- Body of a robot arm's joint. It holds gear and motor, and joins a neighbouring link at a right angle.
- Datum: where the joint axis Z (cap side up) crosses the link axis X.
- Gear unit: Ø90, below Z −24.5. A Ø90 plate, 3.5 thick, lies between it and a seat at Z −21. Both have twelve 3.4 holes on Ø84.
- Stator: Ø70, Z −15 to 3; windings reach 5 further each way.
- Rear plate: Ø89, seated at Z 11, with a Ø68 pilot 2 long and four 3.4 holes on Ø80, from 67.5° off X.
- That link: Ø86 spigot, end at X 54, with twelve radial M3 threads at X 59.7 and a 3 mm key toward +Z.
- A rubber lip wipes the output end at Z −49.5.
- Circuit board: Ø88.4 at Z 43, with plugs underneath that must be reachable. Wires run from there into the link.
- Peak torque 100 N m. Splashes and daily wiping.
- 1,500 a year.

Barrel, side stub and wire passage make one hollow T, so I cast it in A356 in a metal mould, with a sand core for the inside. At 1,500 a year the mould pays. Only the seats, ends and holes are machined, and the outside is painted.

The barrel is Ø96, which leaves 2.9 mm round the gear unit, but only 1.9 mm toward the stub, whose hollow starts 47 mm from the joint axis. The bore there is 0.1 mm clear on the radius, so that the plate above locates the gear and the two don't fight. Twelve M3 threads, 7.5 mm deep, take the torque: 100,000 / (42 × 12) = 198 N each.

The cap's opening slants by 20°. It passes over the Ø95 stub on one side and drops well below the board on the other, where a hand can reach the plugs. A 7 mm blend joins stub and barrel. The stub's socket is 10 mm deep, with countersunk holes and a recess outside for a band over the screws.

CAD program (CadQuery, mm):

```python
"""Large housing."""

import math
import cadquery as cq

PITCH = {2: 0.4, 2.5: 0.45, 3: 0.5, 4: 0.7, 5: 0.8, 6: 1}
CLEAR = {2.5: 2.9, 3: 3.4, 4: 4.5, 6: 6.6}
SUNK_HEAD = 6.72  # ISO 10642 M3
DRILL_PAST = 1.5  # core hole beyond a blind thread
LEAD_IN = 0.5
BOND = 0.025  # glue line
SOCKET_DEPTH = 10
BAND_SEAT = 9
SEAM_SCREW_AT = 4.3
SEAM_SCREW_SUNK = 0.2
CAST_ROUND = 2
KEY_SLOT = 3.02
KEY_SLOT_DEEP = 4.5
SPLINE_PROUD = 3.5  # circular spline beyond the housing's face
GEAR_ROOM = 0.1
FRONT_PLATE = 3.5
REAR_PLATE = 7
COIL_ROOM = 1
LOWER_PILLAR = 25
BOARD_ROOM = 17

# The origin is where the stub's axis (+x) crosses the joint's (z); the cap is up.
radius = 48  # barrel
nose = 49.5  # origin to the output face
top = 60  # origin to the cap's top
stub = 64  # origin to the stub's mouth
seam = 31  # height of the slanted opening on the axis
slant = 20
blend = 7  # between stub and barrel
screws = 12  # on each circle of the output
pillars = 4  # these take the cap's screws
pillar_start = 45
gear_r = 45
gear_length = 28.5
gear_bolt_r = 42
gear_screw = 30
spline_wide = 7.5
stator_r = 35
stack = 18
overhang = 5  # end windings
rim = 2  # bare rim of the stack

neck_r = radius - 0.5
band_r = radius - 1.5
socket_r = radius - 5
throat_r = radius - 7.5
coil_room_r = stator_r - rim / 2
rear_bolt_r = gear_r - 5
brim_z = -nose - SPLINE_PROUD + gear_length
seat_z = brim_z + FRONT_PLATE
stack_z = seat_z + COIL_ROOM + overhang
deck_z = top - BOARD_ROOM - LOWER_PILLAR  # back of the rear plate
shelf_z = deck_z - REAR_PLATE
gear_thread = gear_screw - (gear_length - spline_wide - 1) - FRONT_PLATE + 1
rear_start = pillar_start + 90 / pillars
REAR_THREAD = 7.5

SLANT = math.radians(slant)
opening = cq.Plane(
    origin=(0, 0, seam),
    xDir=(math.cos(SLANT), 0, math.sin(SLANT)),
    normal=(-math.sin(SLANT), 0, math.cos(SLANT)),
)
stub_plane = cq.Plane(origin=(0, 0, 0), xDir=(0, 0, 1), normal=(1, 0, 0))
mouth = cq.Plane(origin=(stub, 0, 0), xDir=(0, 0, 1), normal=(1, 0, 0))

BLEND_EDGES = "not (%LINE or %CIRCLE)"  # where two round bodies run into each other
BIG = 8 * top


def turned(*corners):
    """A round piece about z, from its half section through corners (r, z)."""
    return cq.Workplane("XZ").polyline(corners).close().revolve(360, (0, 0, 0), (0, 1, 0))


def barrel(r):
    """A long cylinder about z, with its seam away from the stub."""
    return cq.Workplane("XY").cylinder(3 * top, r).rotate((0, 0, 0), (0, 0, 1), 180)


def blind_thread(depth, d=3, past=DRILL_PAST, point=118):
    """What a blind tapped hole takes out, from z = 0 down: the thread and its core hole."""
    core, end = (d - PITCH[d]) / 2, depth + past
    tip = -end - core / math.tan(math.radians(point / 2))
    return turned((0, 0), (d / 2, 0), (d / 2, -depth), (core, -depth), (core, -end), (0, tip))


def socket():
    """What a socket takes out below its mouth at z = 0: the bore, the band's seat, the key's slot and the countersunk holes."""
    bore = turned(
        (0, 0), (socket_r + LEAD_IN, 0), (socket_r, -LEAD_IN), (socket_r, -SOCKET_DEPTH), (0, -SOCKET_DEPTH)
    )
    seat = turned((band_r, -BAND_SEAT), (radius + 2, -BAND_SEAT), (radius + 2, 0), (band_r, 0))
    key = (
        cq.Workplane("XY", origin=(0, 0, -KEY_SLOT_DEEP))
        .box(radius, KEY_SLOT, KEY_SLOT_DEEP, centered=(False, True, False))
    )
    hole, head = CLEAR[3] / 2, SUNK_HEAD / 2
    screw = (
        turned((0, 0.5), (head + 0.5, 0.5), (hole, hole - head), (hole, -5), (0, -5))
        .rotate((0, 0, 0), (0, 1, 0), 90)
        .val()
    )
    seam_screws = (
        cq.Workplane("XY", origin=(0, 0, -SEAM_SCREW_AT))
        .polarArray(band_r - SEAM_SCREW_SUNK, 180 / screws, 360, screws)
        .eachpoint(lambda loc: screw.moved(loc), True)
    )
    return bore.union(seat).union(key).union(seam_screws)


def housing_skin():
    """Barrel and stub, blended and cut off at the output face and the slanted opening."""
    neck = cq.Workplane(stub_plane).circle(neck_r).extrude(stub)
    below = cq.Workplane("XY", origin=(0, 0, -nose)).rect(BIG, BIG).extrude(-BIG)
    above = cq.Workplane(opening).rect(BIG, BIG).extrude(BIG)
    return barrel(radius).union(neck).edges(BLEND_EDGES).fillet(blend).cut(below).cut(above)


def stub_room():
    """The cored room in the stub. It opens into the cap's room above the shelf, which is the cables' way."""
    throat = cq.Workplane(stub_plane).circle(throat_r).extrude(stub + SOCKET_DEPTH)
    below = cq.Workplane("XY", origin=(0, 0, shelf_z)).rect(BIG, BIG).extrude(-BIG)
    room = throat.cut(barrel(radius - 1)).edges(BLEND_EDGES).fillet(CAST_ROUND)
    return room.union(throat.cut(below))


def housing_bore():
    """The gear unit's room, the seats of front plate, stator and rear plate, and the room under the cap."""
    room, stator, shoulder = gear_r + GEAR_ROOM, stator_r + BOND, stack_z + stack
    return turned(
        (0, -nose),
        (room + LEAD_IN, -nose),
        (room, LEAD_IN - nose),
        (room, brim_z),
        (gear_r, brim_z),
        (gear_r, seat_z),
        (stator + LEAD_IN, seat_z),
        (stator, seat_z + LEAD_IN),
        (stator, shoulder),
        (coil_room_r, shoulder),
        (coil_room_r, shelf_z),
        (gear_r, shelf_z),
        (gear_r, top),
        (0, top),
    )


gear_hole = blind_thread(gear_thread).val()
gear_holes = (
    cq.Workplane(cq.Plane(origin=(0, 0, seat_z), xDir=(1, 0, 0), normal=(0, 0, -1)))
    .polarArray(gear_bolt_r, 0, 360, screws)
    .eachpoint(lambda loc: gear_hole.moved(loc), True)
)

rear_hole = blind_thread(REAR_THREAD).val()
rear_holes = (
    cq.Workplane("XY", origin=(0, 0, shelf_z))
    .polarArray(rear_bolt_r, rear_start, 360, pillars)
    .eachpoint(lambda loc: rear_hole.moved(loc), True)
)

result = (
    housing_skin()
    .cut(stub_room())
    .cut(housing_bore())
    .cut(cq.Workplane(obj=socket().val().moved(cq.Location(mouth))))
    .cut(gear_holes)
    .cut(rear_holes)
)
```
